The left wing of a survey drone is closed by two shells that meet at the nose; this is the upper one. Datum: x from the aircraft's centreline, y aft from the root's leading edge, z from the chord plane; mm.

- Surface: NACA 4416, straight between x 129 (leading edge y 0, chord 286) and x 1875 (y 92, chord 194).
- A root rib's flange ends at x 132; the tip lens begins at 1875.
- Foam webs and ribs support it, 1.1 below the surface, at gaps of up to 38, or up to 90 in a few short bays.
- Two Ø16 bolt pillars come through at x 568, y 98 and 234.
- An aileron turns between x 1031 and 1777 about y 230, z 5.8; its nose radius is 10.
- Mean lift is 1.2 kPa at 3 g. Spars carry the bending.
- Sun, rain, low mass.
- 150 a year.

Spars take the bending, so this shell mainly has to hold its shape. Vacuum-formed ASA does that at low cost and stands up to sunlight, and paint finishes it. Splitting the wing at the nose lets the whole surface open toward one mould.

The wall is 1 mm. Over a 38 mm gap, 1.2 kPa bends it to only about 0.9 MPa. Ripples from wing bending matter more: with hinged edges, a sheet 38 thicknesses wide buckles near 0.26% strain. Bonding raises that, but the wider bays may ripple first.

After forming, a router cuts the edges and openings. The pillars get 16.6 mm holes, 0.3 mm clear all round. The aileron's recess is 1 mm longer at each end than its span. Its front edge lies at y 224, so the skin covers the first 4 mm of the aileron's nose and shrouds the gap.

The part in CadQuery (millimetres):

```python
"""Left wing upper skin."""

import cadquery as cq

BUTT = 0.085  # half the bond line where two formed shells meet
ROOT_X = 129
TIP_X = 1875
WING = ((ROOT_X, 0, 286, 45.8, 11.4), (TIP_X, 92, 194, 31, 7.8))
WING_SKIN = 1
ROOT_FLANGE = 3
AILERON = (1031, 1777)
AILERON_HINGE = (230, 5.8)
BOSS_D = 16
BOOM_X = 568
SADDLE_YS = (98, 234)


def curve(points):
    return cq.Edge.makeSpline(points, parameters=list(range(len(points))))


def foil_row(rows, x):
    """Leading edge, chord, thickness and camber at x."""
    share = (x - rows[0][0]) / (rows[1][0] - rows[0][0])
    return [a + (b - a) * share for a, b in zip(rows[0][1:], rows[1][1:])]


def foil_point(row, t, inset=0.0, edge=1.1):
    """The point y + iz on top of a NACA four-digit section; t runs from 0 at the nose to 1 at the trailing edge."""
    def point(t):
        nose, chord, thickness, camber = row
        s = t * t
        half = 5 * thickness * (0.2969 * t - 0.126 * s - 0.3516 * s ** 2 + 0.2843 * s ** 3 - 0.1036 * s ** 4) + edge * s
        return complex(nose + chord * s, camber * (1 - ((s - 0.4) / (0.4 if s < 0.4 else 0.6)) ** 2) + half)

    along = point(t + 1e-4) - point(t - 1e-4)
    return point(t) - 1j * inset * along / abs(along)


def skin_line(rows, x, inset):
    """Points of the upper surface at x, from the bond line at the nose to the trailing edge."""
    row = foil_row(rows, x)
    points = [foil_point(row, k / 20, inset) for k in range(1, 21)]
    return [
        cq.Vector(x, row[0] + inset, BUTT),
        *(cq.Vector(x, p.real, p.imag) for p in points[:-1]),
        cq.Vector(x, row[0] + row[1], points[-1].imag),
    ]


def section(rows, x, wall):
    """The closed outline of the skin at x."""
    outer, inner = skin_line(rows, x, 0), skin_line(rows, x, wall)
    return cq.Wire.assembleEdges([
        curve(outer),
        cq.Edge.makeLine(outer[-1], inner[-1]),
        curve(inner),
        cq.Edge.makeLine(inner[0], outer[0]),
    ])


def skin(rows, x0, x1, wall):
    return cq.Workplane(obj=cq.Solid.makeLoft([section(rows, x, wall) for x in (x0, x1)], True))


def flap_cutout(span, hinge, shroud):
    """Where a skin is cut back for a control surface; it shrouds the surface's nose to just ahead of the hinge."""
    front = hinge[0] - shroud
    return (
        cq.Workplane("XY")
        .box(span[1] - span[0] + 2, 400 - front, 100, centered=(False, False, True))
        .translate((span[0] - 1, front, 0))
        .edges("|Z")
        .edges("<Y")
        .fillet(1.5)
    )


bosses = (
    cq.Workplane("XY")
    .pushPoints([(BOOM_X, y) for y in SADDLE_YS])
    .circle(BOSS_D / 2 + 0.3)
    .extrude(50, both=True)
)

result = (
    skin(WING, ROOT_X + ROOT_FLANGE, TIP_X, WING_SKIN)
    .cut(flap_cutout(AILERON, AILERON_HINGE, 6))
    .cut(bosses)
)
```
